Two upright steel tubes form the mast of a lifting machine, and this piece joins their tops. Take the point midway between them as datum.

Each tube is 80 mm fore and aft and 50 mm across, with its centre 110 mm to either side. The tops are open and level. The tubes themselves carry the lifting cylinder's load; your piece keeps their tops at their distance and keeps rain out.

A warning beacon of 0.4 kg and 118 mm diameter stands on the datum. It has M6 threads 14 mm deep in its underside, 28 mm to each side. Its cable leaves downward through an 11.5 mm gland, 32 mm behind the datum. Nothing limits the height above.

40 a year, for outdoor use.

One flat plate can tie the tubes, close them and carry the beacon, so I laser-cut it from 10 mm S355 and weld it on. The tubes' outer faces span 270 × 80 mm. The plate is 280 × 90 mm, which leaves a 5 mm ledge all round for a fillet weld. The corners are rounded by 4 mm.

Two 6.6 mm holes, 28 mm either side of the middle, pass the beacon's M6 screws from below, so no screw head is exposed to the weather on top. They lie well inside the tubes' inner faces at 85 mm, where a spanner can reach them. A 12 mm hole 32 mm behind the middle takes the gland, and the cable drops between the tubes out of the rain.

CAD program (FreeCAD, mm):

```python
"""Mast cap."""

import FreeCAD as App
import Part
from FreeCAD import Vector

CLEAR = {3: 3.4, 4: 4.5, 5: 5.5, 6: 6.6, 8: 9, 10: 11, 12: 13.5, 16: 17.5}  # clearance holes of metric screws
MAST_CAP = (90, 280, 10)
BEACON_SCREWS = [(0, -28), (0, 28)]


def block(x, y, z, r=0):
    """A block between two x, two y and two z, its upright edges rounded by r."""
    box = Part.makeBox(x[1] - x[0], y[1] - y[0], z[1] - z[0], Vector(x[0], y[0], z[0]))
    if not r:
        return box
    upright = [e for e in box.Edges if e.BoundBox.ZLength > (z[1] - z[0]) / 2]
    return box.makeFillet(r, upright)


def both(size):
    return -size / 2, size / 2


def holes(shape, d, points):
    height = MAST_CAP[2] + 2
    return shape.cut([Part.makeCylinder(d / 2, height, Vector(x, y, -1)) for x, y in points])


def make_mast_cap():
    cap = block(both(MAST_CAP[0]), both(MAST_CAP[1]), (0, MAST_CAP[2]), 4)
    cap = holes(cap, CLEAR[6], BEACON_SCREWS)
    cap = holes(cap, 12, [BEACON_GLAND[:2]])  # beacon cable
    return cap


BEACON_GLAND = (-32, 0, -14)

result = make_mast_cap()
Part.show(result)
```
